In a three-roller peristaltic pump head, this block carries the track over the rotor and lifts to free the tube. All in mm: x across and y up from the rotor axis, z forward from the mounting face.
- Tube: 11.2 outside, 2.4 wall. Rollers 120° apart sweep a 23 radius from z 18.5 to 39.5, with a 3.6 gap at mid-width before the tube's push takes up the play. The tube leaves 15° below level.
- Travel: 16 upward along a wall at z 18, with grooves 3.2 wide and 6.3 deep at x ±38.
- A 10 camshaft at y 38.5 takes the tube's 150 N.
- A cover seats at z 32.5. Its 2.9 screws pass at x ±30, y 17 and 32. Below it, the head's fixed front begins at z 40.2.
- Two sprung retainers, 5 × 6.6, at x ±39, z 29. Side necks from y 12 to 18 lead to thumb tabs outside, from x ±43.4, y 12 to 30; travel 3 down, 4 up. The springs end at y 35.
- 70% ethanol; 3,000 a year.

The track has to shut the tube over 120°, the rollers' spacing, so that one roller always seals. I mould the block in PPS with 40% glass. It is stiff, stands ethanol, and at 3,000 a year a tool suits this hollow shape.

The track is a wall about 2.8 mm thick from z 18.2 to 39.9, past both ends of the rollers. Its radius is 26.5 mm at the back and, with draft, 26.6 mm at mid-width: 26.6 − 23 = 3.6 mm. The tube's push takes up the play at the camshaft, about 0.3 mm, and the gap is then 3.9 mm, or 0.8 of the tube's two walls. Beyond 120° it flares towards the exits.

The camshaft's boss stands about 1.5 mm above the track. A 2 mm rib joins them behind the 2.5 mm front plate. With a roller at the top, rib and plate share the 150 N; with rollers near the ends of the 120°, the plate carries most of it to the shaft, so the rib is no reason to thin the plate.

Two guide ribs, 41 mm long, have 0.1 mm of play a side. With the block down, that limits tilt to 0.2 / 41, about 0.3°. The retainers' side slots run from y 9 to 22, so their ends stop the necks after 3 mm down and 4 mm up.

The model, in build123d:

```python
"""Pressure block."""

from math import radians, tan
from build123d import *

CUT, ADD, KEEP = Mode.SUBTRACT, Mode.ADD, Mode.INTERSECT
DRAFT = 0.6
BOTH = (1, -1)
HALF, BELLY, BELLY_R, SHELL = 44, 30.5, 22, 2.5
CROWN = [(HALF, 46), (39.5, 55.5), (32.5, 62.5), (0, 69.5)]
BLOCK_BACK = 18.2
TUBE_Z = 29
BLOCK_FRONT = 32.5
GABLE_Z = 40.2
PLATE_Z = 42
GUIDE_X = (36.5, 39.5)
GUIDE_Y = (5, 46)
GUIDE_Z = 12
SLIDES_AT = [(a * 30, y) for a in BOTH for y in (17, 32)]
TUBE_D = 11.2
TRACK_R, WRAP, FLARE_R, EXIT = 26.5, 60, 25, 15  # the tube takes up the play, and the gap is then 3.9, or 0.8 of its two walls
LEVER_Y = 38.5
CAMSHAFT_D = 10
RUNNING = 0.2
STRUT_T = 2  # a rib helps the front plate carry the track's load to the camshaft's boss
STEM_X, STEM_W, STEM_T, STEM_TOP, NECK_Y, SPRING_TOP = 39, 5, 6.6, 18, 12, 35  # the retainers, inside the block
RETAINER_DROP, RETAINER_LIFT = 3, 4
TAB_X, TAB_RECESS = HALF - 0.9, (5, 36, 24)


def prism(outline, z0, z1, mode=ADD, taper=DRAFT, on=Plane.XY):
    """An outline at z0, drawn out to z1; it narrows on the way by its draft."""
    way, solids = Vector(0, 0, z1 - z0), []
    for face in outline.faces():
        solid = Solid.extrude(face, way)
        if taper:
            solid = solid.draft(solid.faces().filter_by(lambda f: abs(f.normal_at().Z) < 0.5), Plane((0, 0, 0), z_dir=way), taper)
        solids.append(on.offset(z0) * solid)
    add(solids, mode=mode)


def pins(places, d, z0, z1, mode=ADD, taper=DRAFT, on=Plane.XY):
    """Round bosses or holes, d across at z0."""
    with BuildSketch() as circles:
        with Locations(*places):
            Circle(d / 2)
    prism(circles.sketch, z0, z1, mode, taper, on)


def crown(inset=0):
    """Outline of the head's body, and of the block above the track."""
    with BuildSketch() as outline:
        with BuildLine():
            FilletPolyline(CROWN[0], (HALF, -BELLY), (-HALF, -BELLY), (-HALF, CROWN[0][1]), radius=BELLY_R)
            for a in BOTH:
                side, shoulder, peak = ((a * x, y) for x, y in CROWN[:3])
                RadiusArc(side, shoulder, -a * 13)
                RadiusArc(shoulder, peak, a * 13)
            ThreePointArc(CROWN[2], CROWN[3], (-CROWN[2][0], CROWN[2][1]))
        make_face()
        if inset:
            offset(amount=-inset, kind=Kind.INTERSECTION)
    return outline.sketch


def tube_line(rise=0, run=12):
    """The tube's middle line over the rotor and out to both sides, raised by rise."""
    with BuildLine() as line:
        arc = CenterArc((0, 0), TRACK_R - TUBE_D / 2 + rise, 90 + WRAP, -2 * WRAP)
        for end, a in ((1, 1), (0, -1)):
            flare = JernArc(arc @ end, (arc % end) * a, FLARE_R - rise, a * (WRAP - EXIT))
            Line(flare @ 1, flare @ 1 + (flare % 1) * run)
    return line.wire()


def under_tube(rise):
    """All that lies under that line."""
    line = tube_line(rise, 20)
    with BuildSketch() as region:
        with BuildLine():
            add(line)
            Polyline(line @ 0, ((line @ 0).X, -40), ((line @ 1).X, -40), line @ 1)
        make_face()
    return region.sketch


def patch(x0, x1, y0, y1):
    """A rectangle on the right of the head, and its twin on the left."""
    with BuildSketch() as pair:
        with Locations(*[(a * (x0 + x1) / 2, (y0 + y1) / 2) for a in BOTH]):
            Rectangle(x1 - x0, y1 - y0)
    return pair.sketch


deck, left, right = BLOCK_FRONT - SHELL, STEM_X - STEM_W / 2 - 0.2, STEM_X + STEM_W / 2 + 0.2
floor, back_of_track = TUBE_Z - STEM_T / 2 - 0.2, under_tube(TUBE_D / 2 + 3)
with BuildPart() as block:
    prism(crown(), BLOCK_BACK, BLOCK_FRONT)
    prism(crown(SHELL), BLOCK_BACK, deck, CUT)
    with BuildSketch(mode=Mode.PRIVATE) as track:
        add(back_of_track)
        Rectangle(2 * HALF - 2, 80, mode=KEEP)
    prism(track.sketch, deck, BLOCK_BACK)
    with BuildSketch(mode=Mode.PRIVATE) as track:
        add(back_of_track)
        Rectangle(2 * left - 3, 80, mode=KEEP)
    prism(track.sketch, BLOCK_FRONT, GABLE_Z - 0.3)
    prism(patch(left - 1.8, HALF - 1, 0, SPRING_TOP + SHELL), deck, floor - SHELL)
    prism(patch(*GUIDE_X, *GUIDE_Y), BLOCK_BACK, deck, taper=-DRAFT)
    prism(patch(*GUIDE_X, *GUIDE_Y), BLOCK_BACK, GUIDE_Z)
    pins(SLIDES_AT, 6.5, deck, BLOCK_BACK)
    pins([(0, LEVER_Y)], CAMSHAFT_D + 2 * SHELL, deck, BLOCK_BACK)
    with BuildSketch(mode=Mode.PRIVATE) as strut:
        with Locations((0, (TRACK_R + LEVER_Y) / 2)):
            Rectangle(STRUT_T, LEVER_Y - TRACK_R)
    prism(strut.sketch, BLOCK_BACK, deck, taper=-DRAFT)
    prism(under_tube(TUBE_D / 2), BLOCK_BACK, PLATE_Z, CUT, -DRAFT)
    pins([(0, LEVER_Y)], CAMSHAFT_D + RUNNING, BLOCK_BACK, BLOCK_FRONT, CUT, -DRAFT)
    pins(SLIDES_AT, 3.3, BLOCK_BACK, BLOCK_FRONT, CUT)
    prism(patch(left, right, -5, SPRING_TOP), floor, BLOCK_FRONT, CUT, -DRAFT)  # the retainers' pockets
    prism(patch(STEM_X, HALF + 1, NECK_Y - RETAINER_DROP, STEM_TOP + RETAINER_LIFT), floor, BLOCK_FRONT, CUT, -DRAFT)
    low, high, back = TAB_RECESS
    for a in BOTH:  # the thumb tabs lie in these
        with BuildSketch(Plane((a * TAB_X, (low + high) / 2, BLOCK_FRONT), (0, 1, 0), (a, 0, tan(radians(DRAFT))))):
            RectangleRounded(high - low, 2 * (BLOCK_FRONT - back), 5)
        extrude(amount=2, mode=CUT)

result = block.part
```
